- Turns a level waste gas line down into the lid of a burner. Each unit has two, which makes 200 a year.
- Lower end: upright, in a socket of the lid 50.3 mm across and 5 mm deep, over a 46 mm passage.
- Outer end: level, in the hub of a KF50 flange, with an equal socket and passage. The flange's axis lies 75 mm above the lid's top face, and its sealing face 82 mm out from the lower end's axis. The socket's floor is 5 mm behind that face.
- A process line of up to 3 kg hangs 126 mm out from the lower end's axis.
- Gas: silane, arsine, phosphine and hydrogen in nitrogen, at about room temperature and slight suction. It must not leak, or leave ledges where dust can gather.

Both sockets call for 50 mm tube, and a 2 mm wall gives the 46 mm bore of the passages, so the gas meets no step. Bent from one piece, the elbow has no weld except at its ends.

The height is the lid's 5 mm socket plus 75 mm, 80 mm in all. I spend 70 mm on the bend's radius and 10 mm on a straight foot, half of it in the socket and half above for the weld. At the other end 7 mm of straight fills the 5 mm socket and keeps the weld clear of the bend.

The hung line bends the foot with 29.4 × 126 = 3,700 N mm. Over the tube's 3,480 mm³ that is 1.1 MPa, so strength doesn't decide the wall.

A radius of 1.4 diameters is tight, so the tube is bent over a mandrel that keeps it round. The dies need about two diameters of straight to grip at each end, far more than the elbow may keep; both ends are milled to length afterwards. 316L bends well, welds to its neighbours and resists the gases.

The part in build123d (millimetres):

```python
"""Inlet elbow. The origin is the centre of its lower end, on the floor of the lid's socket, 5 mm below the lid's top face."""

from build123d import *

FLANGE_Z, FLANGE_T, RING_T, COVER_T, GASKET_T = 504, 16, 14, 13, 1.5
RING_Z = FLANGE_Z + FLANGE_T + GASKET_T
COVER_Z = RING_Z + RING_T + GASKET_T
HEAD_Z = COVER_Z + COVER_T
COVER_SOCKET = 5
ELBOW_D = 50
ELBOW_WALL = 2
ELBOW_R = 70
ELBOW_Z = 625
ELBOW_LEG = ELBOW_Z - ELBOW_R - HEAD_Z + COVER_SOCKET
ELBOW_END = 7
CUT = Mode.SUBTRACT

with BuildPart() as elbow:
    with BuildLine(Plane.XZ) as path:
        Line((0, 0), (0, ELBOW_LEG))
        RadiusArc((0, ELBOW_LEG), (ELBOW_R, ELBOW_LEG + ELBOW_R), ELBOW_R)
        Line((ELBOW_R, ELBOW_LEG + ELBOW_R), (ELBOW_R + ELBOW_END, ELBOW_LEG + ELBOW_R))
    with BuildSketch():
        Circle(ELBOW_D / 2)
        Circle(ELBOW_D / 2 - ELBOW_WALL, mode=CUT)
    sweep(path=path.line)

result = elbow.part
```
